Upright link of a small desktop robot arm. It stands on the shoulder gear, holds the elbow servo and carries the forearm's pivot.

Datum: the vertical swing axis at the gear's top face; x right, y to the rear, z up.

- Gear: M3 pilot on the axis. A groove runs along x at y = -5, 14.2 long, 3.6 wide at the top, 2.8 deep, sides tapered 15 degrees. The M3 x 8 button screw is driven from above, before the servo is fitted.
- Servo: case 22.8 x 12.2, ear holes 28 apart, output 6.1 from one end. Its pinion starts 11.1 from the ears' seat, and must sit 19.2 from the elbow axis and mesh at x = -18.1 to -23.6. Its own flat lead, 3.6 x 1.2, leaves at the output's end. Tapping screws of 2 mm hold the ears: 8 long at the top but 6 at the bottom, where an 8 would strike the shoulder screw's head.
- Elbow axis: along x, at y = 19.2, z = 21.
- Forearm hub: x = -8.8 to -23.6. Its bore is 7.3 from the right, then 5.0 through the last 1.2. An M3 x 8 screw retains it from the left.
- The gripper's flat lead, with a 7.8 x 2.5 plug, crosses over the elbow to the right side and must be held there.
- Load: 0.35 N m at the elbow when the servo stalls, 29 N at the teeth.
- 300 a year, used indoors.

The link is built as a frame round the servo, 14 x 14.8 mm in plan and 33 mm tall. The servo passes sideways through a 24 x 12.6 mm window, which leaves 1.1 mm walls in front and behind.

The elbow boss stands behind that thin wall, so gussets run from it to the thicker foot and head of the frame. The pivot is a 7 mm pin. At stall its root sees about 29 N x 12.2 mm / 33.7 mm³ = 11 MPa. As printed, this pulls on the bond between the layers, which in PLA holds about 25 MPa, so the pin takes it about twice over. Its 4.7 mm neck passes through the forearm's web, so the retaining screw clamps the neck and the forearm stays free.

A 7 mm hole in the top lets the hex key reach the shoulder screw, which seats on a 1.6 mm sole. That screw pulls a tapered key into the gear's groove.

A strap 1 mm thick forms a loop behind the head, 4 mm high inside, for the gripper's lead and plug.

It is printed in PLA on its right side. The layers then run round the frame and along the strap, and the pin stands upright and prints round.

The model, in CadQuery:

```python
"""Upper arm. A frame round the elbow servo, with the elbow boss behind it and a strap for the gripper's lead."""

import math
import cadquery as cq

MODULE = 0.8
PINION_TEETH, WHEEL_TEETH = 16, 32
CENTRES = MODULE * (PINION_TEETH + WHEEL_TEETH) / 2
FLOAT = 0.1  # end play at each face of a pivot
PUSH = 0.2  # play over the servo's lead in its notch
LEAD_IN = 0.4
M3_PILOT, M3_CLEAR, M3_HEAD_ROOM = 2.5, 3.4, 6.2
M3_DEPTH = 7.6
EAR_PILOT, EAR_DEPTH = 1.6, 6.2
WEB, END_GAP = 1.2, 0.3  # under the head of a pivot screw, and from there to the end of the journal
NECK_D, NECK_BORE = 4.7, 3.1  # each journal's neck stands through the web: the screw tightens on it and leaves the link free
NECK_H = END_GAP + WEB + FLOAT
SERVO_L, SERVO_W = 22.8, 12.2
SERVO_NOSE = 6.1  # from the output to the near end
SERVO_MID = SERVO_NOSE - SERVO_L / 2
EAR_PITCH = 28
EAR_XS = (SERVO_MID - EAR_PITCH / 2, SERVO_MID + EAR_PITCH / 2)
WIRE = 1.2
WINDOW_L, WINDOW_W = SERVO_L + WIRE, SERVO_W + 0.4  # the lead passes folded against the case
FRAME = 14.8  # across the walls round a servo
LEAD_WAY = 4.6
KEY_W, KEY_H, KEY_Y, KEY_TAPER = 3.6, 2.4, -5, 15  # the shoulder screw draws the upper arm's tapered key tight into the gear
ARM_W, ARM_H, ARM_R = 14, 33, 3
WINDOW_Z = 17
ELBOW_SERVO_Z = WINDOW_Z - SERVO_MID
ELBOW_Z = 21
ELBOW_Y = math.sqrt(CENTRES**2 - (ELBOW_SERVO_Z - ELBOW_Z) ** 2)
HUB_R = 7
GUSSET_UNDER, GUSSET_OVER = 6, 2.5  # they tie the elbow boss to the frame's foot and head, past the window's thin wall
ACCESS_D = 7
ARM_SOLE = 1.6  # under the head of the shoulder screw
ELBOW_PIN_D = 7
STRAP_W, STRAP_T, STRAP_END = 3, 1, 19
FOREARM_X = -16.2
FOREARM_LEFT, FOREARM_RIGHT = FOREARM_X - FRAME / 2, FOREARM_X + FRAME / 2


def pivot_pin(diameter, length):
    """A printed pin along z, with a lead-in."""
    return cq.Workplane().circle(diameter / 2).extrude(length).faces(">Z").chamfer(LEAD_IN)


def journal(diameter, length):
    """A pivot that hangs from the seat of its screw at z = 0: first the neck, then the running face."""
    return (
        pivot_pin(diameter, length - NECK_H)
        .faces(">Z").workplane()
        .circle(NECK_D / 2).extrude(NECK_H)
        .faces(">Z").workplane()
        .cboreHole(M3_PILOT, NECK_BORE, NECK_H, NECK_H + M3_DEPTH)
        .translate((0, 0, -length))
    )


def servo_room(depth):
    """The window for a servo and the pilots for its ear screws, in the servo's coordinates."""
    flare = 2 * 0.3 * math.tan(math.radians(30))
    mouth = (
        cq.Workplane(origin=(SERVO_MID, 0, -0.3))
        .rect(WINDOW_L, WINDOW_W)
        .workplane(offset=0.3)
        .rect(WINDOW_L + flare, WINDOW_W + flare)
        .loft(ruled=True)
    )
    return (
        cq.Workplane()
        .moveTo(SERVO_MID, 0).rect(WINDOW_L, WINDOW_W).extrude(-depth)
        .union(mouth)
        .pushPoints([(x, 0) for x in EAR_XS]).circle(EAR_PILOT / 2).extrude(-EAR_DEPTH)
    )


ELBOW_SERVO = cq.Location(cq.Plane(origin=(-ARM_W / 2, 0, ELBOW_SERVO_Z), xDir=(0, 0, 1), normal=(-1, 0, 0)))

boss_left = FOREARM_RIGHT + FLOAT

frame = (
    cq.Workplane()
    .box(ARM_W, FRAME, ARM_H, centered=(True, True, False))
    .edges("(<Y and >Z) or (>Y and <Z)")
    .fillet(ARM_R)
)

elbow = (
    cq.Workplane("YZ")
    .moveTo(ELBOW_Y / 2, ELBOW_Z).rect(ELBOW_Y, 2 * HUB_R).extrude(ARM_W / 2, both=True)
    .moveTo(ELBOW_Y, ELBOW_Z).circle(HUB_R).extrude(ARM_W / 2, both=True)
    .polyline([
        (FRAME / 2, ARM_R),
        (FRAME / 2 + GUSSET_UNDER, ELBOW_Z - HUB_R),
        (FRAME / 2 + GUSSET_OVER, ELBOW_Z + HUB_R),
        (FRAME / 2, ELBOW_Z + HUB_R + GUSSET_OVER),
    ]).close().extrude(ARM_W / 2, both=True)
)

key_tip = KEY_W / 2 - KEY_H * math.tan(math.radians(KEY_TAPER))
key = (
    cq.Workplane("YZ")
    .polyline([
        (KEY_Y - KEY_W / 2, 0),
        (KEY_Y - key_tip, -KEY_H),
        (KEY_Y + key_tip, -KEY_H),
        (KEY_Y + KEY_W / 2, 0),
    ]).close().extrude(ARM_W / 2, both=True)
)

strap = (
    cq.Workplane("YZ", origin=(ARM_W / 2, 0, 0))
    .moveTo(FRAME / 2, ARM_H)
    .lineTo(STRAP_END - 2 * STRAP_T, ARM_H)
    .tangentArcPoint((STRAP_END, ARM_H - 2 * STRAP_T), relative=False)
    .lineTo(STRAP_END, ELBOW_Z)
    .lineTo(STRAP_END - STRAP_T, ELBOW_Z)
    .lineTo(STRAP_END - STRAP_T, ARM_H - 2 * STRAP_T)
    .tangentArcPoint((STRAP_END - 2 * STRAP_T, ARM_H - STRAP_T), relative=False)
    .lineTo(FRAME / 2, ARM_H - STRAP_T)
    .close()
    .extrude(-STRAP_W)
)

boss = cq.Workplane("YZ", origin=(boss_left, ELBOW_Y, ELBOW_Z)).circle(HUB_R - 0.1).extrude(-boss_left)
pivot = (
    journal(ELBOW_PIN_D, FRAME + 2 * FLOAT)
    .rotate((0, 0, 0), (0, 1, 0), -90)
    .translate((FOREARM_LEFT - FLOAT, ELBOW_Y, ELBOW_Z))
)

# notch for the elbow servo's own lead
notch = (
    cq.Workplane(origin=(0, 0, WINDOW_Z + SERVO_L / 2))
    .box(ARM_W / 2, LEAD_WAY, WIRE + PUSH, centered=(False, True, False))
)
# the driver reaches the shoulder screw through it
access = cq.Workplane(origin=(0, 0, WINDOW_Z)).circle(ACCESS_D / 2).extrude(ARM_H)

arm = (
    frame.union(elbow).union(key).union(strap).union(boss).union(pivot)
    .cut(cq.Workplane(obj=servo_room(ARM_W).val().moved(ELBOW_SERVO)))
    .cut(notch)
    .cut(access)
    .copyWorkplane(cq.Workplane(origin=(0, 0, WINDOW_Z)))
    .pushPoints([(0, 0)])
    .cboreHole(M3_CLEAR, M3_HEAD_ROOM, WINDOW_Z - ARM_SOLE, WINDOW_Z)
)

result = arm
```
